To tell when a vibrating feeder bowl runs low, a flap hangs in the stream of steel sleeves, 10 mm in diameter, and is lifted by them up to a stop at 45°. Measured from its pivot, a fixed 4 mm pin, it hangs in a gap 24.6 mm wide against a wall 3.6 mm behind; an inductive sensor with a 4 mm range looks at it from 20 mm below the pivot, its face 5.1 mm behind, and the bowl's bottom rises to 121 mm below. It must swing freely under its own weight, withstand constant rubbing without rust, and be made 100 times a year.

One strip of 1.5 mm 304 sheet makes the whole flap, laser cut and bent, with nothing joined on. It is 24 mm wide, which leaves 0.3 mm at each side of the gap, and weighs about 36 g, so the sleeves lift it easily.

The top is curled through 270° into an eye with a 4.2 mm bore, loose on the 4 mm pin. The eye's radius and the sheet's thickness add up to 3.6 mm, so the blade can lie flat on the wall, 1.5 mm from the sensor's face. Left to itself, it hangs about 2° off the wall, because its centre of mass lies 1.9 mm behind the pivot and 50 mm below it. The sensor's face is then about 2.2 mm away. Stainless steel shortens the sensor's range to perhaps 3 mm, which still reaches, with only 0.8 mm to spare. But the flap should hang against the wall, and as drawn it doesn't. The blade must also be bent 10° the way the sleeves travel, 40 mm below the pivot: the centre of mass then lies 1.7 mm in front of the pivot, and its weight holds the blade on the wall, 1.5 mm from the sensor.

The blade is 95 mm long. Below it, a 16 mm paddle is bent 35° the way the sleeves travel, so they slide under it and lift it instead of jamming. Its tip ends about 111 mm below the pivot, 10 mm clear of the bowl, and its corners are rounded.

CAD program (OpenSCAD, mm):

```openscad
// Level pendulum.

$fn = 96;

PENDULUM_W = 24;
PENDULUM_T = 1.5;
PENDULUM_L = 95;
PENDULUM_EYE = 2.1;

side = PENDULUM_W / 2;
bend_radius = 2 * PENDULUM_T;
bend_angle = 35;
bend_center = [PENDULUM_EYE - bend_radius, -PENDULUM_L];
paddle_length = 16;
paddle_round = 6;
eps = 0.01;

function polar(r, a) = r * [cos(a), sin(a)];

// One face of the bent sheet, t out from its inner face: eye, blade, bend, paddle.
function sheet_face(t) = concat(
    [for (i = [0:72]) polar(PENDULUM_EYE + t, 270 * (1 - i / 72))],
    [for (i = [0:12]) bend_center + polar(bend_radius + t, -bend_angle * i / 12)],
    [bend_center + polar(bend_radius + t, -bend_angle)
        + polar(paddle_length, -bend_angle - 90)]
);

module sheet_profile() {
    outer = sheet_face(PENDULUM_T);
    inner = sheet_face(0);
    polygon(concat(outer, [for (i = [len(inner) - 1:-1:0]) inner[i]]));
}

// The waste outside the rounded corner at the paddle's +x end.
module corner_waste() {
    translate([side - paddle_round, paddle_round - paddle_length])
        difference() {
            translate([0, -paddle_round - eps])
                square(paddle_round + eps);
            circle(paddle_round);
        }
}

difference() {
    rotate([90, 0, 90])
        linear_extrude(PENDULUM_W, center = true)
            sheet_profile();

    // Rounded paddle corners
    translate([0, bend_center[0], bend_center[1]])
        rotate([-bend_angle, 0, 0])
            translate([0, bend_radius + PENDULUM_T + eps, 0])
                rotate([90, 0, 0])
                    linear_extrude(PENDULUM_T + 2 * eps) {
                        corner_waste();
                        mirror([1, 0]) corner_waste();
                    }
}
```
